This piece carries a 3 mm round-topped white lamp in the front wall of a small toy quadcopter and spreads its light forward. Take the lamp's axis as z, with zero at the plane where the piece bears backward on the craft: the wall offers a round seat 8.6 mm across from z = 1.1 outward, split along its middle between two body halves. The lower half has a pocket 4.8 mm wide, from z = -0.05 to 1.25, whose floor lies 5.8 mm below the axis, with a 5.2 mm round saddle behind it, and the upper half a backing wall at z = -0.1 that starts 3.2 mm above the axis. The lamp's round end is centred at z = 1.1, and its 3.8 mm flange lies behind z = -1.56. The 28 g craft may land on this piece from 2 m; 200,000 are needed a year.

It must be clear and take a knock, which points to polycarbonate, injection moulded. The dome is 5 mm across and concentric with the round end of the 3.15 mm bore, so the wall over the lamp is an even 0.9 mm. The bore continues back as a sleeve and stops at the lamp's flange, which sets the lamp's depth.

An 8.4 mm bezel fills the wall's seat with 0.1 mm of play all round. Behind it, two lugs span 10.2 mm and are 4.6 mm wide and 1.2 mm thick. The sleeve rests on the saddle and the lower lug stands in the pocket, so the lens stays upright while the body is open. The upper one meets the backing wall, so a blow on the dome goes into both body halves and not into the lamp.

The mould parts behind the bezel, and the gate sits on a lug, where its mark is hidden.

The part in FreeCAD (millimetres):

```python
"""Headlight lens."""

import math
import FreeCAD as App
import Part
from FreeCAD import Vector

LEAD_IN = 0.3
BEZEL_D = 8.4
DISH_D = 6.2
DISH_DEPTH = 0.5
DOME_D = 5.0
LENS_BACK, LENS_FACE, DOME_AT = 37.4, 39.8, 38.5
DIMPLE_D, DIMPLE_DEPTH = 0.6, 0.2
FLANGE_D = 6.5
LUG_W = 4.6
LUG_SPAN = 10.2
LUG_T = 1.2
LED_FLANGE_H = 1.0
LED_BARREL = 3.66
LED_BORE = 3.15
LED_AT = DOME_AT - LED_BARREL


def arc(start, end, radius):
    middle = Vector(radius * math.sqrt(0.5), 0, centre + radius * math.sqrt(0.5))
    return Part.Arc(start, middle, end).toShape()


face, centre, tail = LENS_FACE - LENS_BACK, DOME_AT - LENS_BACK, LED_AT + LED_FLANGE_H - LENS_BACK
floor = face - DISH_DEPTH
root = math.sqrt((DOME_D / 2) ** 2 - (floor - centre) ** 2)

lugs = Part.makeBox(LUG_SPAN, LUG_W, LUG_T, Vector(-LUG_SPAN / 2, -LUG_W / 2, 0))
lugs = lugs.makeFillet(LEAD_IN * 2, [e for e in lugs.Edges if e.BoundBox.ZLength > LUG_T / 2])
lugs = lugs.cut(Part.makeCylinder(DOME_D / 2 - LEAD_IN, LUG_T))

points = [Vector(x, 0, z) for x, z in (
    (LED_BORE / 2, centre), (LED_BORE / 2, tail + LEAD_IN / 2), (LED_BORE / 2 + LEAD_IN / 2, tail), (DOME_D / 2, tail), (DOME_D / 2 + 0.05, 0), (FLANGE_D / 2, 0),
    (FLANGE_D / 2, LUG_T), (BEZEL_D / 2, LUG_T), (BEZEL_D / 2 - 0.05, face), (DISH_D / 2, face), (DISH_D / 2 - DISH_DEPTH, floor), (root, floor))]
dome_top = Vector(0, 0, centre + DOME_D / 2)
bore_top = Vector(0, 0, centre + LED_BORE / 2)
edges = Part.makePolygon(points).Edges
edges.append(arc(points[-1], dome_top, DOME_D / 2))
edges.append(Part.LineSegment(dome_top, bore_top).toShape())
edges.append(arc(bore_top, points[0], LED_BORE / 2))
body = Part.Face(Part.Wire(edges)).revolve(Vector(0, 0, 0), Vector(0, 0, 1), 360)

lens = lugs.fuse(body).removeSplitter()
for side in (-1, 1):
    at = Vector(0, side * (BEZEL_D + DISH_D) / 4, face - DIMPLE_DEPTH)
    lens = lens.cut(Part.makeCone(DIMPLE_D / 4, DIMPLE_D / 2, DIMPLE_DEPTH, at))

result = lens
Part.show(result)
```
